A small speaker sounds downward in a toy's belly and must not rattle or shift when the toy is dropped. Design the piece that holds it down from above.

Datum: the speaker's axis and the top of its rim.
- The speaker is 23 mm across. Its 12 mm magnet stands 2.8 mm above the datum.
- A seat below already centres it.
- Two screw bosses, level with the datum, lie 14.9 mm to the left and right, for 2.2 x 6.5 mm tapping screws with 4.2 mm heads.
- Two 1 mm leads are soldered to the speaker 10.3 mm in front of its axis and rise from there.
- The speaker weighs 4 g.

The bosses end level with the speaker's rim, so the piece is a flat plate with four low pips, and no step or bend. It is 1.8 mm thick and injection moulded in ABS, which is stiff enough to hold so light a speaker.

The magnet passes through a 12.2 mm hole. The ring round it is 19 mm across, which leaves 3.4 mm of width over the speaker's back, room for the pips that press on it. A larger ring would run into the leads: their near edge is 9.8 mm from the axis, and the ring ends at 9.5.

From the ring, two tapering arms run to eyes of 3 mm radius with 2.5 mm holes, so that each screw head is fully supported. With a screw on both sides the plate can't tilt. Without pips, though, it wouldn't keep the speaker from rattling: the screws would pull it down on the bosses, not on the speaker, so a rim that is only 0.1 mm low would lie loose. The ring therefore has two pips on each face, 0.3 mm high and 2 mm across, one in front of the magnet and one behind it, 7.8 mm from the axis. The plate bends over the lower two as the screws are tightened, and keeps the speaker pressed down as long as the play is less than 0.3 mm. It is the same both ways up and either way round, so it can't be fitted wrongly.

CAD program (OpenSCAD, mm):

```openscad
// Speaker clamp. Holds the speaker on its seat, with a screw on either side

$fn = 96;

THIN = 1.8;
SMALL_HOLE = 2.5;
MAGNET_D = 12;
CLAMP_Y = 14.9;
CLAMP_PIP = [2, 0.3, 7.8];  // across, high, from the axis

eps = 0.01;

module eyes() {
    for (s = [-1, 1])
        translate([0, s * CLAMP_Y, 0])
            children();
}

module clamp() {
    difference() {
        linear_extrude(THIN)
            hull() {
                circle(9.5);
                eyes() circle(3);
            }
        translate([0, 0, -eps])
            linear_extrude(THIN + 2 * eps) {
                circle(MAGNET_D / 2 + 0.1);
                eyes() circle(SMALL_HOLE / 2);
            }
    }

    // pips on both faces: the screws bend the plate over the lower two, which press on the speaker
    across = CLAMP_PIP[0];
    high = CLAMP_PIP[1];
    x = CLAMP_PIP[2];
    for (s = [-1, 1])
        translate([s * x, 0, -high])
            cylinder(h = THIN + 2 * high, r = across / 2);
}

clamp();
```
